An android's slim wrist bends ±30° and swings ±15° sideways about two axes that cross at one point, the datum, and this part joins them. The forearm ends in a fork with an 11.4 mm gap and a 4 mm pin across it; the hand has a like fork at right angles, with a 2 mm pin that also passes through the middle of the first. The floor of each fork is 10 mm from the datum. Two air cylinders push the hand away from the forearm with up to 78 N together. The joint works all day indoors, and ten are needed a year.

Two crossing pins leave little metal, so I choose 7075-T6 and a plain block, milled and faced.

It is 11 mm square, which gives 0.2 mm of play on each side in both forks. Its height is 8 mm, leaving 2 mm above and below the 4 mm hole. Tilted by 30°, a corner reaches 4 cos 30° + 5.5 sin 30° = 6.2 mm from the centre, well short of the fork's floor at 10 mm.

Both holes are reamed in one jig so that they truly meet. The 2 mm pin is pressed in and runs through the larger pin, which locks that one in the block without a screw. It bears on 3.5 mm of block on each side of the larger pin: 78 N / (2 × 7 mm²) = 5.6 MPa.

The upright edges are rounded by 1 mm.

The part in FreeCAD (millimetres):

```python
"""Wrist block."""

import FreeCAD as App
import Part
from FreeCAD import Vector

X, Y = Vector(1, 0, 0), Vector(0, 1, 0)


def bore(part, at, along, d, depth):
    return part.cut(Part.makeCylinder(d / 2, depth, Vector(*at), along))


WRIST_BLOCK = 11


def make_wrist_block():
    h = WRIST_BLOCK / 2
    part = Part.makeBox(2 * h, 2 * h, 8, Vector(-h, -h, -4))
    upright = [e for e in part.Edges if e.BoundBox.ZLength > 4]
    part = part.makeFillet(1, upright)
    part = bore(part, (-h, 0, 0), X, 4, 2 * h)
    part = bore(part, (0, -h, 0), Y, 2, 2 * h)
    return part


result = make_wrist_block()
Part.show(result)
```
